- Purpose: target on a plastic gripper jaw, so that an inductive switch reports the jaw fully open.
- All positions are from the jaw's pivot. The jaw swings from 8 degrees open to 2 past parallel.
- Mounting: hole 2.0 mm in diameter and 5 deep in the tail's end, 2 outward and 25.9 behind. It lies in a groove 4.2 wide and 0.6 deep, whose outer end is 4.3 outward.
- Switch: 4 mm in diameter, fixed 2.25 outward, parallel to the gripper's axis, its end 30.9 behind.
- It must respond from 6 to 8 degrees open and stay off near parallel.
- Room: floor 33 behind; the target may stand up to 5 mm outside the body's wall, which is 6.25 outward.
- The target must not turn in use.
- Room air; 600 a year.

When the jaw is open, its tail has swung inward and the switch lies almost 4 mm outside the mounting hole. The target must therefore reach outward on one side; a round head that wide would cover the switch near parallel too. The profile is laser-cut from 4 mm S235 with a tang, which is then turned and knurled to a 2.02 mm shank. Zinc keeps off rust.

- The sensing face is 3 mm long and slopes by 8 degrees, so it lies square to the switch when the jaw is open, 0.5 mm away.
- The foot over the hole is only 2.6 mm high. Near parallel it passes the switch about 2.4 mm away, outside its range.
- The 4 mm thickness fits the 4.2 mm groove and stops the cam from turning.
- Under the overhang, 0.2 mm of clearance lets the foot seat first.
- Fully closed, the cam stands 3.2 mm outside the body, within the room allowed.

The part in CadQuery (millimetres):

```python
"""Offset cam. The steel target for the switch that reports open. Its key lies in the groove of the tail, and its foot stays out of the switch's range.

The origin is the middle of the mounting hole's mouth, on the floor of the groove, 2 outward and 25.9 behind the pivot. X points outward and Z into the hole.
"""

import cadquery as cq

LEAD_IN = 0.3
MOUNT_R = 28
OPEN_ANGLE = 8
PIVOT_R = 25.75
PIVOT_Z = 37.8
TAIL_L = 26.5
CAM_X, CAM_HEAD_D, CAM_HEAD_L = 2, 4, 4.5
CAM_HOLE_D = 2
CAM_SHANK_L = 3.5
CAM_PRESS = 0.02
CAM_SEAT_DEPTH = 0.6
CAM_SEAT_END = 4.3
CAM_FOOT_T, CAM_PLAY, CAM_TARGET_L = 2.6, 0.2, 3
OPEN_JAW = cq.Location((PIVOT_R, 0, PIVOT_Z), (0, 1, 0), OPEN_ANGLE)
CAM_SEAT = cq.Location((CAM_X, 0, CAM_SEAT_DEPTH - TAIL_L))


def on_jaw(r, z):
    """X and Z on the open jaw, from its pivot, of the point at radius r from the gripper's axis and height z from its mounting face."""
    x, _, z = (OPEN_JAW.inverse * cq.Location((r, 0, z))).toTuple()[0]
    return x, z


def offset_cam_outline():
    """X and Z of the offset cam's corners, from its key round its face, which lies square under the switch when the jaw is open."""
    face_z = (OPEN_JAW * CAM_SEAT * cq.Location((0, 0, -CAM_HEAD_L))).toTuple()[0][2]
    seat_z = CAM_SEAT.toTuple()[0][2]
    outer = MOUNT_R + CAM_HEAD_D / 2
    (x0, z0), (x1, z1) = ((x - CAM_X, z - seat_z) for x, z in (on_jaw(outer - CAM_TARGET_L, face_z), on_jaw(outer, face_z)))
    key, neck = CAM_SEAT_END - CAM_X - CAM_PLAY, -CAM_SEAT_DEPTH - CAM_PLAY
    return [(-CAM_HEAD_D / 2, 0), (-CAM_HEAD_D / 2, -CAM_FOOT_T), (x0, -CAM_FOOT_T), (x0, z0), (x1, z1), (x1, neck), (key, neck), (key, 0)]


head = cq.Workplane("XZ").polyline(offset_cam_outline()).close().extrude(CAM_HEAD_D / 2, both=True)

cam = (
    cq.Workplane("XY")
    .circle((CAM_HOLE_D + CAM_PRESS) / 2)
    .extrude(CAM_SHANK_L)
    .faces(">Z")
    .edges()
    .chamfer(LEAD_IN)
    .union(head)
)

result = cam
```
